- Connects the end of a round brace to the edges of two parallel bracket plates.
- Datum: the brace's axis.
- Brace: tube of 30 mm diameter and 2 mm wall, welded square to one face. Its other end is closed.
- Bracket plates: 4 mm thick, 26 mm apart, centred on the datum. Their straight edges are welded to the opposite face and run from 48 mm below the datum to 19 mm above it.
- Load: 1,250 N of compression along the brace, from a gym cable's pull.
- Powder coated after welding; indoors.
- One per machine, 1,500 a year.

The bracket plates measure 34 mm over their outer faces and the brace 30 mm across, so neither can be welded neatly to the other. A small square plate between them gives each its own seam.

At 38 mm square it leaves 2 mm outside the bracket plates and 4 mm round the tube for fillet welds. Half its height is 19 mm, which just reaches the top of the bracket edges.

The sides of the tube's wall lie over the bracket plates, so much of the 1,250 N passes straight through. S235 at 4 mm is enough.

A 5 mm hole in the middle opens the otherwise closed brace, so that hot gas escapes during welding and coating. The plate is laser cut, hole included, with corners of radius 2.

The part in FreeCAD (millimetres):

```python
"""Brace plate."""

import FreeCAD as App
import Part
from FreeCAD import Vector

SHEET = 4
VENT = 5
BRACE_PLATE = 38

thickness = SHEET

plate = Part.makeBox(
    BRACE_PLATE,
    BRACE_PLATE,
    thickness,
    Vector(-BRACE_PLATE / 2, -BRACE_PLATE / 2, 0),
)

corners = [
    e
    for e in plate.Edges
    if abs(e.Vertexes[0].Z - e.Vertexes[1].Z) > thickness / 2
]
plate = plate.makeFillet(2, corners)

result = plate.cut(Part.makeCylinder(VENT / 2, thickness + 2, Vector(0, 0, -1)))

Part.show(result)
```
